In a drone's hub, four battery packs, 10 kg in all, stand on this floor as a stack 180 mm wide and 200 mm long, centred on the craft's axis, and pull 196 N in a 2 g climb. It lies on two flanges 10 mm wide, about 66 to 76 mm either side of the axis, and is held by four M3 countersunk screws at 80 mm out and 80 mm fore and aft, flush under the packs. Four 20 mm straps bind the stack, two across it 50 mm before and behind the axis and two lengthwise 52 mm to either side; a 70 x 38 mm flight controller stands on pads 124 mm behind the axis, a 22 x 46 mm receiver 108 mm to the left as seen from the front, and everything must go in through a 300 mm round hatch, 200 times a year.

Packs with live leads should stand on an insulator. Phenolic laminate is one, and at 200 a year it is routed from 2 mm sheet without tools.

The main plate is 176 mm wide, and lugs widen it to 200 mm where the cross straps pass. Those straps weave through two slots on each side, so they come up again before they reach the flanges. The lengthwise straps have slots at the rear and go round the plate's front edge.

The controller sits on a tongue that tapers from 140 mm. A straight tongue of that width would reach 161 mm from the axis and would not go straight down through the hatch; the tapered one stays within 150 mm. A small shelf carries the receiver.

Six windows of 50 x 54 mm save mass in the middle and leave ribs 8 mm wide between them. The strips over the flanges stay whole, because they carry the packs.

The model, in CadQuery:

```python
"""Deck."""

import math

import cadquery as cq

M3_HOLE = 3.4
DECK_W = 176
DECK_REAR = 107
DECK_T = 2
DECK_LUGS, DECK_TONGUE = (200, 34), (140, 38, 48)  # for the cross straps; for the flight controller: root, length, slope
POSTS = (160, 160)  # the deck's four M3 screws, on a square of 160
COUNTERSINK = 6.72  # the deck's screws lie flush under the packs, ISO 10642 M3
PACK = (90, 200, 65)
STRAP_W = 20
STRAPS_ACROSS = 100
STRAPS_ALONG = 104
STRAP_WEAVE = 11
SLOT_W = 3
CONTROLLER_Y = 124
RECEIVER, RECEIVER_X = (22, 46, 12), -108
DECK_WINDOWS = [*((x, y, 50, 54) for x in (-29, 29) for y in (-62, 0, 62)), (0, CONTROLLER_Y, 34, 28)]


def corners(width, length):
    return [(sx * width / 2, sy * length / 2) for sx, sy in ((1, 1), (-1, 1), (-1, -1), (1, -1))]


CROSS_SLOTS = [spot for span in (2 * PACK[0] + SLOT_W, 2 * (PACK[0] - STRAP_WEAVE) + SLOT_W) for spot in corners(span, STRAPS_ACROSS)]
LONG_SLOTS = corners(STRAPS_ALONG, PACK[1] + SLOT_W)[:2]  # in front, the long straps go round the deck's edge

root, length, slope = DECK_TONGUE
tip = root - 2 * length / math.tan(math.radians(slope))
tongue = (
    cq.Workplane("XY")
    .polyline([
        (-root / 2, DECK_REAR),
        (root / 2, DECK_REAR),
        (tip / 2, DECK_REAR + length),
        (-tip / 2, DECK_REAR + length),
    ])
    .close()
    .extrude(DECK_T)
)
lugs = (
    cq.Workplane("XY")
    .pushPoints([(0, -STRAPS_ACROSS / 2), (0, STRAPS_ACROSS / 2)])
    .rect(*DECK_LUGS)
    .extrude(DECK_T)
)
shelf = (  # shelf for the receiver
    cq.Workplane("XY")
    .center(RECEIVER_X + RECEIVER[0] / 2, 0)
    .rect(2 * RECEIVER[0], RECEIVER[1])
    .extrude(DECK_T)
)

deck = (
    cq.Workplane("XY")
    .center(0, (DECK_REAR - PACK[1] / 2) / 2)
    .rect(DECK_W, PACK[1] / 2 + DECK_REAR)
    .extrude(DECK_T)
    .union(tongue)
    .union(lugs)
    .union(shelf)
    .edges("|Z")
    .fillet(4)
)

for x, y, width, length in DECK_WINDOWS:
    window = (
        cq.Workplane("XY")
        .box(width, length, DECK_T, centered=(True, True, False))
        .edges("|Z")
        .fillet(8)
    )
    deck = deck.cut(window.translate((x, y, 0)))

for spots, turn in ((CROSS_SLOTS, 90), (LONG_SLOTS, 0)):
    slots = cq.Workplane("XY").pushPoints(spots).slot2D(STRAP_W + SLOT_W, SLOT_W, turn).extrude(DECK_T)
    deck = deck.cut(slots)

result = (
    deck.faces(">Z")
    .workplane(origin=(0, 0, DECK_T))
    .pushPoints(corners(*POSTS))
    .cskHole(M3_HOLE, COUNTERSINK, 90)
)
```
